Four wheels carry a patient hoist's trolley along two round steel rails of 25 mm. We need 80 a year.

Each turns on a 6201 bearing (12 x 32 x 10) centred over the rail. Its M12 axle has an 18 mm head, which must come out sideways over a steel tube whose top lies 30 above the rail's centre.

The rail is held from one side by a stem. At 12.5 mm from the rail's centre the stem reaches 5 above the rail's mid-height. Bolt heads stand 21 from the rail's centre on that side, and the trolley's side plate 26 on the other.

Load per wheel is about 0.8 kN steady and 1.1 kN in a stumble, at up to 1.5 m/s. The rails' gauge will vary a little. It runs above patients, so keep it quiet.

Acetal runs quietly on steel, and at 80 a year it is turned from bar without a tool.

The axle sets the diameter. On a 56 mm groove root it stands 40.5 above the rail's centre, so its 9 mm head radius clears the tube by 1.5.

The flanges are 5 deep. They end 7.5 above the rail's mid-height, 2.5 clear of the stem; much deeper ones would rub. The groove's radius is 14 against the rail's 12.5, so the wheel can shift sideways as the gauge varies.

The wheel is 25 wide, which leaves 8.5 to the bolt heads. The bearing goes in from one side against a shoulder and sits in mid-width, straight over the rail. Its seat is 0.08 under size, because plastic needs more interference than metal.

The part in CadQuery (millimetres):

```python
"""Track wheel."""

import cadquery as cq

BEARINGS = {2205: (25, 52, 18), 6201: (12, 32, 10), 6202: (15, 35, 11), 6204: (20, 47, 14), 6811: (55, 72, 9), 7001: (12, 28, 8)}  # ISO 15
PLASTIC_PRESS = 0.08
EDGE = 0.5  # lead-in chamfer
WHEEL_FLANGE = 5
WHEEL_W = 25
WHEEL_GROOVE_R = 14
WHEEL_ROOT = 56

root = WHEEL_ROOT

half, rim, seat, width = WHEEL_W / 2, root + 2 * WHEEL_FLANGE, BEARINGS[6201][1] - PLASTIC_PRESS, BEARINGS[6201][2]

groove = (
    cq.Workplane("XZ")
    .moveTo(root / 2 + WHEEL_GROOVE_R, 0)
    .circle(WHEEL_GROOVE_R)
    .revolve(360, (0, 0), (0, 1))
)

wheel = (
    cq.Workplane("XZ")
    .polyline([
        (seat / 2 - 2, -half),
        (rim / 2, -half),
        (rim / 2, half),
        (seat / 2 + EDGE, half),
        (seat / 2, half - EDGE),
        (seat / 2, -width / 2),
        (seat / 2 - 2, -width / 2),
    ])
    .close()
    .revolve(360, (0, 0), (0, 1))
    .cut(groove)
)

result = wheel
```
